Please design the feeler of a small toy ant; each toy has two, so we need 400,000 a year. It should rise from the head, reach forward and droop like an insect's.

Datum is the floor of a recess in the top of the head, with x along the feeler's forward direction. The recess is 2.0 mm long in x and 1.8 wide; the head slopes, so it is about 2 mm deep at the rear and 1 mm in front. Below it an oblong hole, 1.4 x 1.2, goes 2.4 deep and opens inside the head, where 1.3 mm of height is free. That side can be reached until the head is closed.

The table lies about 18 mm below the datum, and nothing may touch it. The packing leaves 20 mm in front. The body shakes at about 108 Hz while it runs. A child may tug the feeler: it may tear, but its root must not come out or turn.

A root that must outlast the feeler calls for more than friction or glue. The stem, 1.3 x 1.1 mm, passes through the oblong hole, which stops it from turning. A hot punch then forms a head 2.2 mm across and 0.6 thick inside. To pull out, that head would have to shear over about 2.6 mm². The feeler has only 0.57 mm² where it is 0.85 mm thick, so it tears first.

The material is nylon 6, injection moulded: tough in thin sections, and a thermoplastic that can be staked hot.

A collar of 1.8 x 1.6 mm sits in the recess, sets the depth and covers the hole. From it the feeler rises, bends forward and droops to 9 mm below the datum, 13.9 mm ahead. It tapers from 1.1 to 0.45 mm. Its centre line stays in one plane, so the piece lies flat in a two-plate mould. The gate is at the collar, where the recess hides its mark.

CAD program (CadQuery, mm):

```python
"""Antenna."""

import math
import cadquery as cq

FEELER = [(0, 0, 0.1, 1.1, 0), (0, 0, 1.6, 1.05, 1.1), (5.3, 0, 1.9, 0.85, 3.9), (11.0, 0, -2.4, 0.75, 3.1), (13.3, 0, -7.6, 0.7, 0.5), (13.9, 0, -9.0, 0.45, 0)]
STEM = (1.3, 1.1)
STEM_L = 2.4
STAKE_D, STAKE_H = 2.2, 0.6  # the rivet head that a hot punch forms inside the ant's head
FEELER_COLLAR, FEELER_COLLAR_H, FEELER_CORNER_R = (1.8, 1.6), 0.4, 0.25


def mix(a, b, t):
    return tuple(u + (v - u) * t for u, v in zip(a, b))


def spot(a, b, t):
    x, y, z, width = mix(a, b, t)
    return cq.Vector(x, y, z), (cq.Vector(*b[:3]) - cq.Vector(*a[:3])).normalized(), width


def course(stations):
    """The straights and bends of a limb in turn, each as a list of (point, direction, width)."""
    rows = [s[:4] for s in stations]
    stretches, start = [], rows[0]
    for before, corner, after, station in zip(rows, rows[1:], rows[2:], stations[1:]):
        a, b = (mix(corner, end, station[4] / math.dist(corner[:3], end[:3])) for end in (before, after))
        stretches.append([spot(start, a, 0), spot(start, a, 1)])
        stretches.append([spot(mix(a, corner, k / 6), mix(corner, b, k / 6), k / 6) for k in range(7)])
        start = b
    return [*stretches, [spot(start, rows[-1], 0), spot(start, rows[-1], 1)]]


def strand(stretches, up=(0, 0, 1)):
    """A limb lofted through round sections along its course."""
    def ring(point, way, width):
        across = way.cross(cq.Vector(*up)).normalized()
        over = across.cross(way)
        points = [
            point + across * (width / 2 * math.sin(k * math.pi / 4)) + over * (width / 2 * math.cos(k * math.pi / 4))
            for k in range(8)
        ]
        return cq.Wire.assembleEdges([cq.Edge.makeSpline(points, periodic=True, parameters=list(range(9)))])

    skin = []
    for stretch in stretches:
        loft = cq.Solid.makeLoft([ring(*s) for s in stretch])
        skin += [face for face in loft.Faces() if face.geomType() != "PLANE"]
    ends = [cq.Face.makeFromWires(ring(*s)) for s in (stretches[0][0], stretches[-1][-1])]
    return cq.Solid.makeSolid(cq.Shell.makeShell([*ends, *skin])).fix()


def oblong(size, height):
    """An antenna's stem or collar, standing on the XY plane."""
    return (
        cq.Workplane("XY")
        .box(*size, height, centered=(True, True, False))
        .edges("|Z")
        .fillet(FEELER_CORNER_R)
    )


def make_antenna():
    """A drooping feeler; its stem goes into the head as far as its collar, and is staked hot from inside."""
    stem = oblong(STEM, STEM_L).translate((0, 0, -STEM_L))
    stake = cq.Workplane("XY", origin=(0, 0, -STEM_L)).circle(STAKE_D / 2).extrude(-STAKE_H)
    collar = oblong(FEELER_COLLAR, FEELER_COLLAR_H)
    feeler = cq.Workplane(obj=strand(course(FEELER), up=(0, 1, 0)))
    return stem.union(stake).union(collar).union(feeler)


result = make_antenna()
```
